- Wear piece under the motor end of a drone's arm, for landings that come in tilted or miss the foam feet.
- Datum: motor axis, at the arm's underside; x points outward along the arm.
- Four M3 × 10 button screws on a 16 mm circle at 45° pass through this piece and the 5 mm arm into motor threads 3.5 mm deep. Heads are 5.7 mm across and 1.65 mm high. They hold the motor, so their clamping must last.
- A screw on the motor axis is reached through a 7 mm hole in the arm.
- The arm's end has two lobes, which reach x = 18.3 and y = ±14.2.
- Pockets 4 mm deep lighten the arm's underside. They leave solid lands round the motor screws, but one hollows each lobe from x = 8.6 to 17, up to a rim 1.5 mm wide.
- Ground: 8 mm below the arm when the drone stands on its feet.
- Load: 50 N upward at a single point of contact, over concrete and grit.
- 12,000 a year.

This piece sits inside the motor's screw joint, so creep matters as much as wear. Nylon with 30% glass, PA6-GF30, keeps more of the screws' clamping than plain nylon.

The plate is 2 mm thick. With the 5 mm arm, that leaves 3 mm of each screw in the motor. The outline follows the arm's end about 1 mm inside its edge.

Two toes stand under the lobes, 13 mm out and 9 mm to each side, and are 1.6 mm deep. That is level with the screw heads to within 0.05 mm. The toes lie farther out, so a tilted landing meets a toe first. At 50 N, a toe's 4 mm tip carries 4 MPa. Each toe stands under a pocket in the arm, which the plate must bridge over 8.4 mm. Counting only a strip as wide as the toe's 5.2 mm root, less its 2.6 mm core, the moment is 50 × 8.4 / 4 = 105 N mm on a section of 2.6 × 2² / 6 = 1.73 mm³, which gives 61 MPa. Moist PA6-GF30 breaks at about 100 MPa, so the plate holds. The toes are cored from above to avoid a thick lump.

The edges slope by 12°, which frees the part from the mould and lets it slide over grit. A 7 mm hole keeps the central screw within reach.

The model, in build123d:

```python
"""Motor skid. z = 0 is the arm's underside, on the motor's axis."""

import math
from build123d import *

M3_CLEAR = 3.3
MOTOR_PCD, SHAFT_HOLE = 16, 7  # four M3 on 16 mm: the standard face of 22xx motors
SKID_T, SKID_TOE, SKID_DRAFT = 2, 1.6, 12
SKID_OUTLINE = [(-13, 6.5, 4), (-7.5, 11, 6), (2, 9.7, 12), (14.4, 14, 3.3), (18.3, 8.1, 3.3), (10.2, 0, 6)]
SKID_TOES = [(13, s * 9) for s in (1, -1)]
HANGING = (Align.CENTER, Align.CENTER, Align.MAX)


def outline(corners, radius=0):
    """A face through corners (x, y) or (x, y, radius)."""
    with BuildSketch() as face:
        with BuildLine():
            FilletPolyline([c[:2] for c in corners], radius=[c[2] if len(c) > 2 else radius for c in corners], close=True)
        make_face()
    return face.sketch


def about_x(half):
    return half + [(x, -y, *rest) for x, y, *rest in reversed(half) if y]


def polar(r, angle):
    return r * math.cos(math.radians(angle)), r * math.sin(math.radians(angle))


MOTOR_HOLES = [polar(MOTOR_PCD / 2, 45 + 90 * k) for k in range(4)]

with BuildPart() as skid:
    extrude(outline(about_x(SKID_OUTLINE)), amount=-SKID_T, taper=SKID_DRAFT)
    with Locations([(x, y, -SKID_T) for x, y in SKID_TOES]):
        Cone(2, 2.6, SKID_TOE, align=HANGING)
    fillet([edge for edge in skid.edges(Select.LAST).filter_by(GeomType.CIRCLE) if abs(edge.radius - 2.6) < 0.01], 0.6)
    with Locations(SKID_TOES):  # cored from above
        Cone(1, 1.3, SKID_T, align=HANGING, mode=Mode.SUBTRACT)
    with Locations(MOTOR_HOLES):
        Hole(M3_CLEAR / 2 + 0.05)
    Hole(SHAFT_HOLE / 2)

result = skid.part
```
